This shaft joins motor, brake, encoder and gear input inside a rover's wheel drive; eight are needed a year. Measured from the gear hub's outer face, it carries a gear hub of 14 mm bore from 0 to 24.4, a 20 × 42 × 12 ball bearing from 28 to 40, a motor rotor of 72 mm bore from 48 to 77, a second such bearing from 86 to 98, a brake hub of 14 mm bore from 110 to 128, and an encoder ring of 12 mm bore from 150.3 to 168.3. Gear and brake hubs have keyways for 5 × 5 keys, and the rotor will be bonded. The motor gives up to 4.8 N m at up to 750 rpm, the brake holds 4 N m, and the steel bearings must keep their fit down to -60 C.

Torque hardly matters here: even a core of 8 mm, as deep as the keyways go, less a 5 mm screw hole, sees only about 56 MPa from 4.8 N m. Fits and concentricity decide the piece. I turn it from 420 stainless, which shrinks in the cold as the bearings do, and grind both bearing seats between centres so that they share one axis.

The diameters fall from the rotor toward both ends, so every neighbour slides on from its own side, and all but the brake hub meet a shoulder. A 26 mm shoulder locates each bearing. A 76 mm collar, 3 thick, sets the rotor's position while its adhesive cures; the seat is 0.04 under the bore for that adhesive. The drum under the rotor stays solid.

The gear end stops 0.5 mm short of the hub's face, so a washer and an M5 screw clamp the hub against its shoulder. Two milled keyways, 16 long and 3 deep, take gear and brake torque. The encoder's 12 mm end needs no key.

The part in CadQuery (millimetres):

```python
"""Motor shaft. The gear hub's outer face lies at z = -10, and the brief's distances run from there toward -z."""

import cadquery as cq

GEAR_Z = -10
GEAR_W = 17
GEAR_HUB = 7.4
PLATE_Z = -50
STATOR_Z = -60
BRAKE_Z = -114
STACK = 25
ROTOR_BORE = 72
ROTOR_BEARING_Z = (PLATE_Z, -108)  # 6004
BRAKE_L = 42.3
ENCODER_PLATE_T = 4
ENCODER_Z = BRAKE_Z - BRAKE_L - ENCODER_PLATE_T
KEY_W, KEY_L, KEY_SEAT, KEY_Z = 5, 16, 4, (-22, -129)
PITCH = {5: 0.8}
SHAFT_SCREW = (5, 12, GEAR_Z + 1.5)  # size, length, z


def profile(*corners):
    """Half the section of a round piece, through corners (r, z) or (r, z, chamfer)."""
    points = []
    for before, corner, after in zip(corners[-1:] + corners[:-1], corners, corners[1:] + corners[:1]):
        here = cq.Vector(*corner[:2])
        if len(corner) > 2:
            points += [here + (cq.Vector(*c[:2]) - here).normalized() * corner[2] for c in (before, after)]
        else:
            points.append(here)
    return cq.Workplane("XZ").polyline(points).close()


def tap(size, length, z):
    """Threads two pitches past the screw's tip, and the tap drill three more."""
    pitch = PITCH[size]
    top = cq.Workplane("XY", origin=(0, 0, z))
    thread = top.circle(size / 2).extrude(-(length + 2 * pitch))
    drill = top.circle(round(size - pitch, 1) / 2).extrude(-(length + 5 * pitch))
    return thread.union(drill)


hub, rotor = GEAR_Z - GEAR_W - GEAR_HUB, STATOR_Z + 2
shaft = profile(
    (0, GEAR_Z - 0.5),
    (6.99, GEAR_Z - 0.5, 0.5),
    (6.99, hub),
    (10, hub, 0.5),
    (10, PLATE_Z),
    (13, PLATE_Z),
    (13, rotor + 3),
    (38, rotor + 3, 0.5),
    (38, rotor),
    (ROTOR_BORE / 2 - 0.02, rotor),
    (ROTOR_BORE / 2 - 0.02, rotor - STACK - 4, 0.8),
    (13, rotor - STACK - 4),
    (13, ROTOR_BEARING_Z[1] + 12),
    (10, ROTOR_BEARING_Z[1] + 12),
    (10, ROTOR_BEARING_Z[1] - 2, 0.5),
    (6.99, ROTOR_BEARING_Z[1] - 2),
    (6.99, ENCODER_Z),
    (5.99, ENCODER_Z),
    (5.99, ENCODER_Z - 18, 0.5),
    (0, ENCODER_Z - 18),
).revolve(360, (0, 0, 0), (0, 1, 0))

# keyways to DIN 6885
keyways = (
    cq.Workplane("XZ", origin=(0, KEY_SEAT, 0))
    .pushPoints([(0, z) for z in KEY_Z])
    .slot2D(KEY_L, KEY_W, 90)
    .extrude(-KEY_W)
)

result = shaft.cut(keyways).cut(tap(*SHAFT_SCREW))
```
